Two cables, 16 and 12 mm thick, rise through the hollow first joint of a welding robot and must be kept from its grease and its turning shaft. Measured upwards from the underside of the pedestal's deck, the fixed piece that guides them passes a 42 mm bore in the deck (0 to 20), a shaft with a 44 mm bore that turns at up to 790 rpm (46 to 142), and a 42 mm lip seal (182.5 to 189.5) that turns with the turret at up to 25 rpm; a cap's roof is at 203. The underside has an O-ring of 48 mm mean diameter and three M4 tapped holes on a 58 mm circle. Each mouth takes a plastic bush with a 36 mm spigot, 14 long, and a lip 6 high. Make 400 a year.

The piece is a sleeve, a seal's running surface and a lid for the O-ring in one, so I turn it from thick-walled S235 tube. The outside is 41.97 mm, which slides into the deck's bore and leaves 1 mm to the turning shaft. The bore of 36 suits the bushes and leaves a 3 mm wall.

It stands 196 mm above the deck's underside. That is 6.5 past the seal, and the upper bush's lip ends at 202, 1 mm below the cap.

A flange 70 across and 4 thick covers the O-ring and takes three 4.5 mm holes. Its edges and the lower mouth have chamfers of 1 mm. For the seal, which is pushed down over the upper end, such a chamfer is too steep and too short: it ends at 40 mm, and a lip for 42 wants 38.5. So this end has a cone at 20 degrees to the axis, 4.7 long, down to 38.5 mm. It starts 1.8 mm above the seal, and also leads the tube into the deck's bore. The chamfer inside it is only 0.5, which leaves the upper bush a face 0.75 mm wide to stand on. The surface is zinc plated, except under the lip, which would wear the soft zinc off into the grease; a turned spiral could also carry grease past it. So the tube is plunge-ground after plating, from 180 up to the cone, to bare steel of 41.9 mm and Ra 0.2 to 0.8. It is not hardened: at 25 rpm the lip slides at only 55 mm/s.

The part in build123d (millimetres):

```python
"""Guide tube."""

import math
from collections import namedtuple
from build123d import *

Holes = namedtuple("Holes", "plane spots d depth kind sink rise", defaults=("plain", 0, 0))  # kind: plain, tapped, tapped through, reamed; sink: counterbore; rise: metal above the plane
Seat = namedtuple("Seat", "plane steps rise", defaults=(4,))  # steps: (diameter, depth), widest first; depth 0 is a spot face
Flat = namedtuple("Flat", "plane corners rise", defaults=(4,))  # all that stands above the plane within the corners is milled away
Groove = namedtuple("Groove", "plane d")  # in a face, for an O-ring of that mean diameter
Reducer = namedtuple("Reducer", "flange flange_t spigot spigot_l case_l carrier out bore case_ring carrier_ring")  # a ring: (screws, circle, thread)
PITCH = {3: 0.5, 4: 0.7, 5: 0.8, 6: 1, 8: 1.25, 10: 1.5, 12: 1.75, 16: 2, 20: 1.5, 25: 1.5}
CLEAR = {3: 3.4, 4: 4.5, 5: 5.5, 6: 6.6, 8: 9, 10: 11, 16: 18}
WAYS = {"+X": (1, 0, 0), "-X": (-1, 0, 0), "+Y": (0, 1, 0), "-Y": (0, -1, 0), "+Z": (0, 0, 1), "-Z": (0, 0, -1)}
LEAD_IN = 0.5
FIT = 0.03  # comes off a spigot that slides into its seat


def facing(way, x=0, y=0, z=0):
    """The plane through a point that looks along an axis; its u is X, or Y if it looks along X."""
    return Plane((x, y, z), WAYS["+Y" if "X" in way else "+X"], WAYS[way])


def ring(count, circle, first=0):
    return [(circle / 2 * math.cos(a), circle / 2 * math.sin(a)) for a in (math.radians(first + 360 * k / count) for k in range(count))]


def oblong(u0, u1, v0, v1, r=0):
    return [(u0, v0, r), (u1, v0, r), (u1, v1, r), (u0, v1, r)]


def clearance(tapped, plane, depth, **more):
    """The holes for the screws that go into tapped ones."""
    return Holes(plane, tapped.spots, CLEAR[tapped.d], depth, **more)


J1_REDUCER = Reducer(222, 22, 182, 9, 63, 148, 71, 57, (8, 204, 10), (9, 116, 10))
FACE_GROOVE = (3, 1.55)  # width and depth for a cord of 2
TURRET_Z = 303
BASE_DECK_Z = (212, TURRET_Z - J1_REDUCER.out)
TUBE_D, TUBE_BORE, TUBE_L, TUBE_FLANGE, TUBE_FLANGE_T = 42, 36, 196, 70, 4
LAND_D, LAND_Z, CONE_D, CONE_L = 41.9, 180, 38.5, 4.7  # the seal's land, ground to bare steel after plating, and the cone that opens its lip
BASE_UNDERSIDE = Seat(facing("-Z", z=BASE_DECK_Z[0]), [(140, 0)])
TUBE_TAPS = Holes(BASE_UNDERSIDE.plane, ring(3, 58), 4, 8, "tapped")
TUBE_HOLES = clearance(TUBE_TAPS, facing("-Z", z=-TUBE_FLANGE_T), TUBE_FLANGE_T)


def outline(corners):
    """A face on XY from corners (u, v) or (u, v, radius)."""
    return closed(rounded_corners(corners))


def rounded_corners(corners):
    points, runs = [Vector(*c[:2]) for c in corners], []
    for k, (corner, p) in enumerate(zip(corners, points)):
        r = corner[2] if len(corner) > 2 else 0
        a, b = (points[k - 1] - p).normalized(), (points[(k + 1) % len(points)] - p).normalized()
        half = math.radians(a.get_angle(b)) / 2
        runs.append([p + a * r / math.tan(half), p + (a + b).normalized() * (r / math.sin(half) - r), p + b * r / math.tan(half)] if r else [p])
    return runs


def closed(runs):
    """A face that looks up, from points and three-point arcs with straight lines between them."""
    edges = []
    for run, following in zip(runs, runs[1:] + runs[:1]):
        if len(run) == 3:
            edges.append(Edge.make_three_point_arc(*run))
        if (Vector(following[0]) - Vector(run[-1])).length > 1e-6:
            edges.append(Edge.make_line(run[-1], following[0]))
    face = Face(Wire(edges))
    return face if face.normal_at().Z > 0 else closed([run[::-1] for run in runs[::-1]])


def spin(profile, plane=Plane.XY, mode=Mode.ADD):
    """Revolves corners (radius, height) about the plane's normal."""
    revolve(plane.location * (Plane.XZ.location * outline(profile)), Axis(plane.origin, plane.z_dir), mode=mode)


def stepped(steps, bore=0):
    """The profile of a round piece from steps (diameter, from, to)."""
    return [(bore / 2, steps[0][1]), *((d / 2, z) for d, *ends in steps for z in ends), (bore / 2, steps[-1][2])]


def prism(sketch, z0, z1, plane=Plane.XY, mode=Mode.ADD):
    extrude(plane.offset(z0).location * (outline(sketch) if isinstance(sketch, list) else sketch), z1 - z0, dir=plane.z_dir, mode=mode)


def drill_depth(holes):
    """How deep the drill's full diameter goes under a blind thread."""
    return holes.depth + 2 * PITCH[holes.d]


def tap_drill(d):
    return round(d - PITCH[d], 1)


def machine(*features):
    """Cuts faces, seats and holes."""
    for f in features:
        if isinstance(f, Flat):
            prism(f.corners, 0, f.rise, f.plane, Mode.SUBTRACT)
        elif isinstance(f, Groove):
            spin(oblong((f.d - FACE_GROOVE[0]) / 2, (f.d + FACE_GROOVE[0]) / 2, -FACE_GROOVE[1], 0), f.plane, Mode.SUBTRACT)
        elif isinstance(f, Seat):
            profile, top = [(0, f.rise)], f.rise
            for d, depth in f.steps:
                profile += [(d / 2 + LEAD_IN, top), (d / 2, top - LEAD_IN), (d / 2, -depth)] if depth else [(d / 2, top), (d / 2, 0)]
                top = -depth
            spin(profile + [(0, top)], f.plane, Mode.SUBTRACT)
        else:
            profile = [(0, f.rise), (f.sink / 2, f.rise), (f.sink / 2, 0), (f.d / 2, 0)] if f.sink else [(0, f.rise), (f.d / 2, f.rise)]
            profile.append((f.d / 2, -f.depth))
            if f.kind == "tapped":
                r = tap_drill(f.d) / 2
                profile += [(r, -f.depth), (r, -drill_depth(f)), (0, -drill_depth(f) - r * math.tan(math.radians(20)))]
            else:
                profile.append((0, -f.depth))
            tool = Solid.revolve(Plane.XZ.location * outline(profile), 360, Axis.Z)
            add([f.plane.location * Pos(u, v) * tool for u, v in f.spots], mode=Mode.SUBTRACT)


def broken(profile, by=LEAD_IN):
    """A turned profile with its outside corners chamfered."""
    points, out = [Vector(*p) for p in profile], []
    for k, p in enumerate(points):
        a, b = points[k - 1] - p, points[(k + 1) % len(points)] - p
        sharp = p.X > 0 and b.cross(a).Z > 0 and min(a.length, b.length) > 2.9 * by
        out += [p + a.normalized() * by, p + b.normalized() * by] if sharp else [p]
    return [(p.X, p.Y) for p in out]


GUIDE_TUBE = broken(stepped([(TUBE_FLANGE, -TUBE_FLANGE_T, 0), (TUBE_D - FIT, 0, TUBE_L)], TUBE_BORE), 1)[:-4]  # land and cone take the place of the upper end's two chamfers
GUIDE_TUBE += [((TUBE_D - FIT) / 2, LAND_Z), (LAND_D / 2, LAND_Z), (LAND_D / 2, TUBE_L - CONE_L), (CONE_D / 2, TUBE_L), (TUBE_BORE / 2 + LEAD_IN, TUBE_L), (TUBE_BORE / 2, TUBE_L - LEAD_IN)]

with BuildPart() as tube:
    spin(GUIDE_TUBE)
    machine(TUBE_HOLES)

result = tube.part
```
